This is the right-hand foot of a desk toy that weighs 190 g and has a touch screen 80 mm above the desk. Each tap on the screen tries to tip the toy backward; its centre of mass lies 51 mm up and 3 mm before the middle. The foot sits under a flat plastic sole, in a shallow band 12.7 mm wide and 0.1 mm deep, which is centred 29.6 mm to the side and runs out through the sole's curved edge at toe and heel. It must not slip on a smooth desk or peel off indoors, and it should resist tipping as well as the sole allows. Yearly need: 50,000 of this hand.

What resists a tap is the distance from the centre of mass to the rearmost point that touches the desk. So the pad is a strip that follows the sole's edge from the toe to the very heel, about 20 mm behind the middle. That gives 23 mm of lever.

The corners have a radius of 3 mm, except the rearmost, which has 0.5 mm. A 3 mm radius there would cost more than a millimetre of that lever.

The strip is die cut from self-adhesive EPDM sheet, which grips a smooth desk and needs only a simple cutting die. It is 12.5 mm wide, so it drops into its band with 0.1 mm a side, and 1 mm thick, so 0.9 mm stands proud and the sole stays off the desk.

The part in FreeCAD (millimetres):

```python
"""Foot pad."""

import FreeCAD as App
import Part
from FreeCAD import Vector
from math import copysign, cos, hypot, pi, radians, sin, sqrt, tan

FRONT, REAR = -1, 1  # toward -y and +y: the body's halves, which meet in a seam at y = 0
PLAY = 0.15  # a side, round the sole in the body's opening
BODY_ROWS = [
    (0.9, 40.3, 17.8, 7.5, 17.3, 13.5, 14.5, 16.5, 13.5, 23.7, 28.0, 33.9, 30.3, 39.0, 21.0, 27.2, 2.2),
    (8.0, 41.8, 21.0, 8.5, 20.4, 15.0, 16.8, 17.8, 16.8, 24.5, 30.5, 34.5, 32.5, 39.8, 21.0, 29.0, 2.0),
    (16.0, 42.5, 24.0, 9.5, 23.2, 16.5, 19.0, 19.3, 19.0, 25.5, 30.0, 34.5, 31.3, 40.2, 20.5, 29.2, 2.0),
    (23.0, 42.2, 26.3, 10.0, 25.2, 18.8, 20.2, 21.5, 19.2, 26.5, 25.0, 34.0, 24.3, 39.9, 16.5, 29.2, 1.95),
    (29.0, 40.5, 27.4, 11.0, 26.2, 21.0, 20.3, 25.0, 16.0, 29.0, 16.8, 33.8, 15.2, 38.4, 10.5, 29.2, 1.9),
    (34.0, 36.9, 27.8, 11.0, 26.5, 21.3, 20.3, 26.8, 13.2, 29.2, 11.3, 32.6, 9.6, 35.5, 6.7, 29.4, 1.9),
    (38.5, 32.0, 27.8, 10.5, 26.5, 20.0, 21.0, 25.4, 14.4, 27.9, 10.4, 29.6, 8.0, 31.1, 5.5, 29.6, 2.0),
    (40.9, 29.0, 27.9, 10.0, 26.6, 19.0, 21.2, 24.0, 15.1, 26.3, 11.0, 27.6, 8.0, 28.5, 5.3, 29.6, 2.1),
    (42.0, 27.9, 27.9, 10.0, 26.6, 18.8, 21.2, 23.6, 15.2, 25.7, 11.1, 26.8, 8.0, 27.5, 5.2, 29.5, 2.15),
    (44.0, 27.4, 27.7, 9.8, 26.4, 18.5, 21.0, 23.2, 15.1, 25.3, 11.0, 26.3, 7.9, 27.0, 5.1, 28.9, 2.1),
    (47.0, 26.6, 27.3, 9.5, 26.0, 17.9, 20.7, 22.5, 14.9, 24.5, 10.8, 25.5, 7.8, 26.2, 5.0, 27.8, 2.0),
]
SOLE_Z, SOLE_R, SOLE_SWEEP = BODY_ROWS[0][0], 3.3, 65  # the rounded lower edge
FLANK_DRAFT = 2.5
BASE_LAND = 0.3
PAD_X, PAD_W, PAD_T, PAD_PLAY = 29.6, 12.5, 1, 0.1
PAD_HEEL_R, PAD_CORNER_R = 0.5, 3


def slope(degrees):
    return tan(radians(degrees))


def steered(rows, t):
    """The row at t on the cubic B-spline that the rows steer; it starts on the first and ends on the last."""
    rows = [[2 * a - b for a, b in zip(rows[0], rows[1])], *rows, [2 * a - b for a, b in zip(rows[-1], rows[-2])]]
    if t < 0:
        return [a + t * (b - a) for a, b in zip(rows[1], rows[2])]
    k = min(int(t), len(rows) - 4)
    f = t - k
    weights = ((1 - f) ** 3, 3 * f**3 - 6 * f**2 + 4, -3 * f**3 + 3 * f**2 + 3 * f + 1, f**3)
    return [sum(w * v for w, v in zip(weights, column)) / 6 for column in zip(*rows[k : k + 4])]


def spline(points):
    curve = Part.BSplineCurve()
    curve.interpolate(Points=points, Parameters=[float(k) for k in range(len(points))])
    return curve


def superellipse(angle, fullness):
    c, s = cos(angle), sin(angle)
    r = (abs(c) ** fullness + abs(s) ** fullness) ** (-1 / fullness)
    return r * c, r * s


def body_point(side, t, u):
    """The point of the body's skin at row t, a share u of the way round from the left seam to the right."""
    z, half, chest, *leg, back, fullness = steered(BODY_ROWS, t)
    lean = slope(FLANK_DRAFT)
    if side == REAR:
        c, s = superellipse(pi * (1 - u), fullness)
        return Vector((half - lean * back * s) * c, back * s, z)
    near = 0.42 * leg[-1]
    right = [*zip(leg[::2], leg[1::2]), (half - lean * near, near), (half, 0), (half + lean * near, -near)]
    x, depth = steered([*[(-x, d) for x, d in right[::-1]], (0, chest), *right], 1 + 16 * u)
    return Vector(x, -depth, z)


def body_inset(side, t, u, wall, foot_z=SOLE_Z, more=0.0):
    """That point moved level inward, by a wall, by the rounding above foot_z and by more."""
    point, step = body_point(side, t, u), 1e-4
    normal = (body_point(side, t, u + step) - point).cross(body_point(side, t + step, u) - point)
    normal = normal.normalize() * -side
    flat = hypot(normal.x, normal.y)
    low = min(max(foot_z + SOLE_R * sin(radians(SOLE_SWEEP)) - point.z, 0), SOLE_R)
    inset = wall / flat + SOLE_R - sqrt(SOLE_R**2 - low**2) + more
    return point - Vector(normal.x / flat, normal.y / flat, 0) * inset


def base_outline(inset):
    """The front and rear curves of the base plate's opening at the sole, less inset, drawn at z = 0."""
    more = BASE_LAND + inset
    halves = [[body_inset(side, 0, k / 32, 0, more=more) for k in range(1, 32)] for side in (FRONT, REAR)]
    seam_x = body_inset(FRONT, 0, 1, 0, more=more).x
    return [
        spline([Vector(-seam_x, 0, 0), *[Vector(p.x, p.y, 0) for p in half], Vector(seam_x, 0, 0)])
        for half in halves
    ]


def rounded_corner(curve, side, x, radius):
    """The arc between the curve and the pad's straight side at x, with its end on each: (arc, parameter, point)."""
    centre_x = x + copysign(radius, PAD_X - x)
    low, high = 16.0, 32.0  # the right half of the curve
    for _ in range(60):
        t = (low + high) / 2
        touch, along = curve.getD1(t)
        inward = Vector(side * along.y, -side * along.x, 0).normalize()
        centre = touch + inward * radius
        if centre.x < centre_x:
            low = t
        else:
            high = t
    end = Vector(x, centre.y, 0)
    middle = centre + ((touch - centre) + (end - centre)).normalize() * radius
    return Part.Arc(touch, middle, end).toShape(), t, end


front, rear = base_outline(PLAY + PAD_PLAY)
left_x, right_x = PAD_X - PAD_W / 2, PAD_X + PAD_W / 2

toe_left, front_start, left_low = rounded_corner(front, FRONT, left_x, PAD_CORNER_R)
toe_right, front_end, right_low = rounded_corner(front, FRONT, right_x, PAD_CORNER_R)
heel_right, rear_end, right_high = rounded_corner(rear, REAR, right_x, PAD_CORNER_R)
heel_left, rear_start, left_high = rounded_corner(rear, REAR, left_x, PAD_HEEL_R)

outline = Part.Wire([
    front.toShape(front_start, front_end),
    toe_right,
    Part.LineSegment(right_low, right_high).toShape(),
    heel_right,
    rear.toShape(rear_start, rear_end),
    heel_left,
    Part.LineSegment(left_high, left_low).toShape(),
    toe_left,
])
pad = Part.Face(outline).extrude(Vector(0, 0, PAD_T))

result = pad
Part.show(result)
```
